The axle for a belt tensioner, overhung from one side of a steel plate. Datum: the plate's inner face; inboard is where the roller runs.

- Plate: 3 thick, with a slot 10.6 wide and 47 long. The axle must slide 28 mm along it.
- Roller bearing: 10 x 26 x 8, its middle 14 mm inboard. Only its inner ring may be clamped.
- Outboard, on the axle, lie the 2 mm ring of an eye bolt (bore 10.2), which pulls the axle along the slot, a 2 mm washer and a standard M10 nut, 8.4 high.
- The belt pushes the roller with up to 260 N.
- The fitter sets the tension and locks the nut with one spanner, from outside only.
- The bearing must slide on by hand.
- 10,000 a year, inside a dry housing.

One spanner means that the axle must not turn with its nut. I give it an 18 mm collar whose end carries two flats, 10.2 apart and 2.5 long. They run in the 10.6 slot and stop just short of the plate's far side, so the nut clamps the plate and not the axle's own step. The 18 mm collar leaves 29 mm of travel in the slot.

The full collar bears on the plate's inner face and stands the bearing off. A short 14 mm step touches only the inner ring. The 10 mm seat ends 0.5 short of the bearing, so a washer and an M6 screw in the axle's end clamp the ring firmly.

The load is light: 260 N x 14 mm is 3.6 Nm at the plate. Mild steel is enough. The axle is turned from bright bar, then the flats are milled. I blacken it, because zinc would thicken the seat and spoil the sliding fit. The seat is 10 f6, 9.978 to 9.987, and the model has it at 9.982. A bearing's bore may be as small as 9.992, so a seat of a full 10.00 could be 0.008 too thick to slide on by hand; f6 leaves the tightest pair 0.005 of play.

The model, in CadQuery:

```python
"""Idler axle. Z runs outboard along it; the plate's inner face is at z = SPINE_W / 2 = 40."""

import cadquery as cq

SPINE_W = 80
BELT_OUT = 26
PLATE_T = 3

IDLER_SEAT = BELT_OUT - 4
SEAT_D = 9.982  # 10 f6, 9.978 to 9.987: the bearing slides on by hand
IDLER_END, IDLER_COLLAR = SPINE_W / 2 + 18, 18
IDLER_FLATS, FLATS_END = 10.2, SPINE_W / 2 + 2.5  # two flats on the collar run in the slot, and keep the axle from turning with its nut
IDLER_AXLE = [(0, IDLER_SEAT + 0.5), (4.7, IDLER_SEAT + 0.5), (SEAT_D / 2, IDLER_SEAT + 0.8), (SEAT_D / 2, IDLER_SEAT + 8), (7, IDLER_SEAT + 8), (7, IDLER_SEAT + 9),
              (IDLER_COLLAR / 2, IDLER_SEAT + 9), (IDLER_COLLAR / 2, FLATS_END), (5, FLATS_END), (5, IDLER_END - 1), (4, IDLER_END), (0, IDLER_END)]  # M10
BORE_D, BORE_DEPTH, BORE_PITCH = 6, 12, 1

axle = cq.Workplane("XZ").polyline(IDLER_AXLE).close().revolve(360, (0, 0), (0, 1))

flats = (
    cq.Workplane("XY", origin=(0, 0, SPINE_W / 2))
    .rarray(IDLER_FLATS + IDLER_COLLAR, 1, 2, 1)
    .rect(IDLER_COLLAR, IDLER_COLLAR)
    .extrude(PLATE_T)
)

# Threads are at the major diameter; a blind thread has four pitches of core hole under it.
core, floor = (BORE_D - BORE_PITCH) / 2, BORE_DEPTH + 4 * BORE_PITCH
bore = (
    cq.Workplane("XZ", origin=(0, 0, IDLER_SEAT + 0.5))
    .polyline([(0, 0), (BORE_D / 2, 0), (BORE_D / 2, BORE_DEPTH), (core, BORE_DEPTH), (core, floor), (0, floor + 0.6 * core)])
    .close()
    .revolve(360, (0, 0), (0, 1))
)

result = axle.cut(flats).cut(bore)
```
